Inside a welded stainless gas tank, this end plate carries the front of one breaker bay and stiffens the tank's 3 mm front wall against 0.65 bar; 720 are needed a year, too few for a press tool. Seen from the front and measured from the blade shaft, it fits round shaft housings of 50 mm there and at 79 right, 417 up, and takes a beam tenon of 24 x 18 mm at 84 right, 24 down, a pole housing's spigot of 80 x 60 mm at 124 right, 201 up, and an M10 earth bolt at 53 left, 130 up, while a yoke 30 wide and 35 high, at 124 right, 410.5 up, rises 13 mm through it, and dips 0.5 mm below that place as the breaker closes. The beam bears 47 mm behind the wall's inner face, the bay is 325 x 632 mm inside, less 5 mm at each side for the ribs between bays, or 10 mm where the tank ends, and closed contacts pull spigot and upper housing apart with 2.6 kN.

One sheet can locate the parts at this end of the bay and also brace the wall, if it is folded to a channel. Its two flanges reach forward to the tank's front and are welded there, so the wall gains a stiffener 47 mm deep. Stainless 304 welds to the tank without trouble, and laser cutting puts all openings in one blank with no tool to pay for.

- **Holes of 50.2 mm** slip over the two housings, which set the cheek's place before welding.
- **Openings for tenon and spigot** are 0.3 mm larger than these, so both slide in from behind.
- **The yoke's slot** has 0.2 mm at each side, and 2 mm left above the yoke at the top of its stroke.
- **Sheet of 4 mm.** Beside the two large windows 127 mm of width remains: 2,600 / (127 x 4) = 5.1 N/mm² on average, so strength is no concern there.

The model, in FreeCAD:

```python
"""Breaker front cheek."""

import math

import FreeCAD as App
import Part
from FreeCAD import Vector

BAY = 325
CLEARANCE = {4: 4.5, 5: 5.5, 6: 6.6, 8: 9, 10: 11, 12: 14}  # through holes for screws
TANK_WALL = 3
TANK_FRONT = 220
TANK_STEP_Z = 690
HOUSING_D = 50
WELD_GAP = 0.2
CHEEK_Y = (270, 750)
CHEEK_T = 4
TENON = (24, 18)
ROTOR_U, FEEDER_ROTOR_Z = 116, 839
SECTOR_BEAM = (84, -24)
COMB_AT = (-53, 130)
POLE_U = 240
GAP, WIPE = 10, 3
CELL_SPIGOT = (80, 60)
CELL_SPIGOT_Z = 1040
SHAFT = (195, 1256)
FORK_ARM = 45
STROKE = GAP + WIPE
THROW = 2 * math.degrees(math.atan(STROKE / 2 / FORK_ARM))
OVERTRAVEL = 0.6
YOKE_OVERTRAVEL = FORK_ARM * math.tan(math.radians(THROW / 2 + OVERTRAVEL)) - STROKE / 2
YOKE, YOKE_Z = (30, 35), SHAFT[1] - STROKE / 2
FEEDER_CHEEK_Z, CHEEK_EDGE = (790, 1320), 13
CHEEK_WINDOWS = [((85, 1145), 90, 230), ((242, 1148), 86, 100)]


def block(x, y, z):
    return Part.makeBox(x[1] - x[0], y[1] - y[0], z[1] - z[0], Vector(x[0], y[0], z[0]))


def bent_block(x, y, z, radius):
    """A block with its two upright edges at the high y rounded."""
    box = block(x, y, z)
    edges = [e for e in box.Edges if e.BoundBox.ZLength > 1 and abs(e.CenterOfMass.y - y[1]) < 1e-4]
    return box.makeFillet(radius, edges)


def window(place, width, height, radius=0):
    """A cutter through the web, centred on place (x, z)."""
    x, z = place
    box = block((x - width / 2, x + width / 2), (-1, CHEEK_T + 1), (z - height / 2, z + height / 2))
    if radius:
        box = box.makeFillet(radius, [e for e in box.Edges if e.BoundBox.YLength > 1])
    return box


def drill(d, place):
    return Part.makeCylinder(d / 2, CHEEK_T + 2, Vector(place[0], -1, place[1]), Vector(0, 1, 0))


def make_breaker_front_cheek():
    """The front end plate of a breaker bay, folded to a channel. It sits on the shaft housings and stiffens the tank's front, to which its flanges are welded.
    x runs from the bay's left edge, y back from the web's front face, z up from the cabinet's foot; the blade shaft is at x = 116, z = 839."""
    rotor, high = (ROTOR_U, FEEDER_ROTOR_Z), FEEDER_CHEEK_Z[1]
    flange, foot = TANK_FRONT + TANK_WALL - CHEEK_Y[0] + CHEEK_T, TANK_STEP_Z + 2 * TANK_WALL
    left, right = CHEEK_EDGE - CHEEK_T / 2, BAY - CHEEK_EDGE + CHEEK_T / 2
    outside = bent_block((left, right), (flange, CHEEK_T), (foot, high), 2 * CHEEK_T)
    inside = bent_block((left + CHEEK_T, right - CHEEK_T), (flange - 1, 0), (foot - 1, high + 1), CHEEK_T)
    cheek = outside.cut(inside)

    cutters = [
        drill(CLEARANCE[10], (rotor[0] + COMB_AT[0], rotor[1] + COMB_AT[1])),
        drill(HOUSING_D + WELD_GAP, rotor),
        drill(HOUSING_D + WELD_GAP, SHAFT),
        window((rotor[0] + SECTOR_BEAM[0], rotor[1] + SECTOR_BEAM[1]), TENON[0] + 0.3, TENON[1] + 0.3),
        window((POLE_U, CELL_SPIGOT_Z), CELL_SPIGOT[0] + 0.3, CELL_SPIGOT[1] + 0.3, 4),
    ]
    side, under, over = YOKE[0] / 2 + 0.2, YOKE[1] / 2 + YOKE_OVERTRAVEL + 0.3, YOKE[1] / 2 + STROKE + 2
    cutters.append(block((POLE_U - side, POLE_U + side), (-1, CHEEK_T + 1), (YOKE_Z - under, YOKE_Z + over)))
    for place, width, height in CHEEK_WINDOWS:
        cutters.append(window(place, width, height, 20))
    return cheek.cut(cutters).removeSplitter()


result = make_breaker_front_cheek()
Part.show(result)
```
